- Upright plate behind a press's column. It carries the drive that swings the head, and the covers over it.
- Datum: x from the column's centre, z from the bench. It stands on a base plate at z = 19; a flat lid lies at z = 405.
- A swinging crank, 8 mm thick, passes through it at z = 395.5 to 403.5 and reaches x = ±115.
- M8 bolts: rail plate at x = 70, 169 and 214, z = 372; end stops at x = ±128, z = 397.5.
- Air valve: two M3 screws at x = ±8, z = 222.
- Cover posts at x = ±325, z = 331, and at x = 185 and 215, z = 398; lid lugs out to x = ±342 at the top edge.
- Two ribs from the column meet it at x = ±45 to ±50.
- An M4 stud for the frame's mains earth is welded to its rear face at x = 322, z = 358.
- An air cylinder pulls or pushes with up to 393 N sideways at x = -294, 38 mm behind the plate. The stops take about 350 N.
- 150 a year, indoors.

Everything here bolts or welds to one plane, so I cut one T-shaped plate from 5 mm S235 by laser, weld it into the frame and powder coat it, with the tapped holes and the earth stud masked.

The cylinder's offset is what bends it: 393 N x 40.5 mm, counted to the middle of the plate, = 15.9 N m across the plate's thickness. At x = -294 the beam is 108 mm deep, about 98 mm less a nearby hole, so 15,900 / (98 x 25 / 6) gives about 39 MPa.

The stem is 182 mm wide at the base. The beam is 708 mm long, which takes in the lugs, and its underside rises from z = 257 at the stem to 310 at the tips, as the weight of drive and covers bends it less there. The cylinder's moment doesn't fall: it is the same from x = -294 in to the stem, but the beam only gets deeper on the way.

The crank gets a notch in the top edge, 234 mm wide and down to z = 394. That leaves 1.5 mm under the crank and about 2 mm at each end. The M8 holes are 8.5 mm. Ten graded round holes and six slots complete the beam.

The model, in build123d:

```python
"""Rear plate, drawn flat as seen from the column: x is the brief's x, y is its z (height above the bench), and the thickness runs from the rear face at z = 0 toward the column."""

from math import radians, sin, tan
from build123d import *

SIDES = (1, -1)
FOOT_H = 15
BASE_T = 4
BASE_TOP = FOOT_H + BASE_T
PLATE_T = 5
BEAM_HALF = 354
BEAM_TOP = 405
BEAM_HOLES = [(321.5, 310.5, 5), (282, 306, 9.5), (239, 301.5, 15.5), (192, 296.5, 24), (137, 291, 31)]
BEAM_FOOT, BEAM_ARMPIT, BEAM_TIP, CRANK_GAP = 91, (113, 257), 310, 117
BEAM_SLOT, BEAM_SLOTS_AT, BEAM_SLOT_GRID = (20, 4), (265, 391.5), (28, 11, 3, 2)  # a grid is two pitches and two counts
CRANK_T = 8
CRANK_PLAY = 1.5
CRANK_Z = BEAM_TOP - CRANK_PLAY - CRANK_T
GUIDE_BOLT_Z = 372
GUIDE_BOLTS = [(x, GUIDE_BOLT_Z) for x in (70, 169, 214)]
STOP_X = 128
STOP_Z = 397.5
SWING_VALVE_Z = 231
VALVE_HOLES = [(s * 8, -9) for s in SIDES]
DOWN = (Align.CENTER, Align.CENTER, Align.MAX)


def outline(*corners):
    """A face through corners (x, y) or (x, y, radius)."""
    points, runs = [Vector(*c[:2]) for c in corners], []
    for k, corner in enumerate(corners):
        p = points[k]
        if len(corner) < 3 or not corner[2]:
            runs.append([p])
            continue
        a, b = (points[k - 1] - p).normalized(), (points[(k + 1) % len(points)] - p).normalized()
        half, r = radians(a.get_angle(b)) / 2, corner[2]
        runs.append([p + a * (r / tan(half)), p + (a + b).normalized() * (r / sin(half) - r), p + b * (r / tan(half))])
    edges = []
    for before, run in zip(runs[-1:] + runs, runs):
        if (run[0] - before[-1]).length > 1e-6:
            edges.append(Edge.make_line(before[-1], run[0]))
        if len(run) == 3:
            edges.append(Edge.make_three_point_arc(*run))
    face = Face(Wire(edges))
    return face if face.normal_at().Z > 0 else -face


def symmetric(*half):
    """A face from the corners of its +x half."""
    return outline(*half, *[(-c[0], *c[1:]) for c in half[::-1] if c[0]])


def both(point):
    return [(s * point[0], point[1]) for s in SIDES]


def drill(d, points, plane=Plane.XY, depth=None):
    """Holes in the part being built: right through, or from the plane down to depth."""
    with Locations(*[plane.location * Pos(*p) for p in points]):
        Cylinder(d / 2, depth or 2000, align=DOWN if depth else Align.CENTER, mode=Mode.SUBTRACT)


with BuildPart() as plate:
    with BuildSketch():
        add(symmetric((BEAM_FOOT, BASE_TOP), (*BEAM_ARMPIT, 6), (BEAM_HALF, BEAM_TIP, 20), (BEAM_HALF, BEAM_TOP), (CRANK_GAP, BEAM_TOP, 10), (CRANK_GAP, CRANK_Z - CRANK_PLAY, 1)))
        with Locations(BEAM_SLOTS_AT):
            with GridLocations(*BEAM_SLOT_GRID):
                SlotOverall(*BEAM_SLOT, mode=Mode.SUBTRACT)
    extrude(amount=PLATE_T)
    for x, z, d in BEAM_HOLES:
        drill(d, both((x, z)))
    drill(8.5, both((STOP_X, STOP_Z)) + GUIDE_BOLTS)
    drill(3, [(x, SWING_VALVE_Z + z) for x, z in VALVE_HOLES])  # M3

result = plate.part
```
